One plate inside a switch box's left wall carries the whole snap mechanism. 2,000 a year, indoors. Places are (y, z): back from the closed cover's face, up from its lower edge.

- Crank shaft: 10 mm journal at (100, 211). Two opposite 12 mm studs at radius 26 pass through the plate; the rear one swings from 31 degrees above level to 59 below. The plate stops them at both ends.
- Pivots: spring seat (100, 111), duct hook (90, 166), interlock bar (30, 149), latches (30, 50.5) and (30, 183.5), with stops at (45, 41.5) and (45, 174.5).
- Return spring anchors: (13, 76.5), (13, 209.5), (28, 131), (101, 238).
- Fixing: three M5 screws through the wall, with nuts on the plate, at (40, 72), (64, 110) and (139, 152).

The main spring pushes seat and shaft apart with up to 577 N. The plate lies flat on the wall, which has a 67 mm hole round the shaft. Inside, the rear wall is at y 148.5, its bend radius 1.5; the top is at z 250.9.

Every pivot sits in one flat sheet, so the distances between them do not depend on bends or on the box. It is 3 mm S355, laser cut, drilled for pivots and spring anchors, and zinc plated.

The shaft's hole is 10.3 and guides the crank. The studs' curved slots are 13 wide, which leaves 0.5 mm at each side, so the studs do not rub. Their ends leave only 0.15 mm and act as the crank's stops.

The pivots are rivets. Their holes are countersunk on the wall side, where the tails are peened flush; otherwise the plate would not lie flat.

The outline takes in all the pivots and covers the wall's 67 mm hole. It ends 2 mm before the rear wall, clear of the bend there, and is cut away at the lower rear, where nothing is carried.

The main spring loads the shaft's hole with 577 / (10 x 3) = 19 MPa.

The model, in OpenSCAD:

```openscad
// Mechanism plate.

$fn = 96;

PLATE = 3;
PLAY = 0.3;
LATCH_Z = [183.5, 50.5];
SLOPE = 31;
PIVOT = [100, 211];
THROW = 90;
JOURNAL_D = 10;
STUD_R = 26;
STUD_D = 12;
SEAT_DROP = 100;
RIVET_SINK = 8.4;
JOURNAL_HOLE = JOURNAL_D + PLAY;
TAIL_HOLE = 6.1;
POST_D = 4;
POST_SPAN = 32;
LATCH_PIVOT = 30;
LATCH_STOP = [45, -9];
LATCH_POST = [13, -6];
BAR_GUIDE = [30, 149];
BAR_POST = [60, 131];
HOOK_PIVOT = [90, 166];
HOOK_SWING = 7;
HOOK_POST = [51.5, 66.5];
PLATE_SCREWS = [[40, 72], [64, 110], [139, 152]];
CORNER_R = 5;
eps = 0.01;

function polar(r, angle, about = [0, 0]) = about + r * [cos(angle), sin(angle)];

// points of an arc, without its last one
function arc(r, first, last, about = [0, 0], n = 48) =
    [for (i = [0 : n - 1]) polar(r, first + (last - first) * i / n, about)];

SEAT_PIVOT = [PIVOT[0], PIVOT[1] - SEAT_DROP];
HOOK_EYE = polar(HOOK_POST[0], HOOK_SWING, polar(HOOK_POST[1], HOOK_SWING + 90, HOOK_PIVOT));
RETURN_SPRINGS = [
    for (z = LATCH_Z) [[LATCH_POST[0], z + LATCH_POST[1]], 90],
    [BAR_POST, 180],
    [HOOK_EYE, 180]
];  // moving post, way of the pull
PLATE_POSTS = [for (spring = RETURN_SPRINGS) polar(POST_SPAN, spring[1], spring[0])];
PLATE_RIVETS = [
    for (z = LATCH_Z) [LATCH_PIVOT, z],
    BAR_GUIDE,
    HOOK_PIVOT,
    SEAT_PIVOT,
    for (z = LATCH_Z) [LATCH_STOP[0], z + LATCH_STOP[1]]
];

// The ways of both studs about the shaft, from one angle to the other.
module stud_slots(play, end_play, first = SLOPE - THROW, last = SLOPE) {
    short = (play - end_play) / STUD_R * 180 / PI;
    a = first + short;
    b = last - short;
    r = STUD_D / 2 + play;
    for (side = [0, 180])
        rotate(side)
            polygon(concat(
                arc(STUD_R + r, a, b),
                arc(r, b, b + 180, polar(STUD_R, b)),
                arc(STUD_R - r, b, a),
                arc(r, a + 180, a + 360, polar(STUD_R, a))
            ));
}

module outline() {
    // rounds the outer and the inner corners alike
    offset(r = CORNER_R) offset(r = -2 * CORNER_R) offset(delta = CORNER_R)
        polygon([[3, 30], [56, 30], [56, 82], [80, 96], [118, 96], [146.5, 145], [146.5, 248], [60, 248], [3, 236]]);
}

// Rivet hole, countersunk from below.
module rivet_hole() {
    translate([0, 0, -eps]) {
        cylinder(d = TAIL_HOLE, h = PLATE + 2 * eps);
        cylinder(r1 = RIVET_SINK / 2 + eps, r2 = 0, h = RIVET_SINK / 2 + eps);
    }
}

module plate() {
    difference() {
        linear_extrude(PLATE)
            difference() {
                outline();
                translate(PIVOT) {
                    circle(d = JOURNAL_HOLE);
                    stud_slots(0.5, 0.15);  // their ends stop the crank
                }
                for (at = PLATE_SCREWS)
                    translate(at) circle(2.75);
                for (at = PLATE_POSTS)
                    translate(at) circle(d = POST_D);
            }
        for (at = PLATE_RIVETS)
            translate(at) rivet_hole();
    }
}

plate();
```
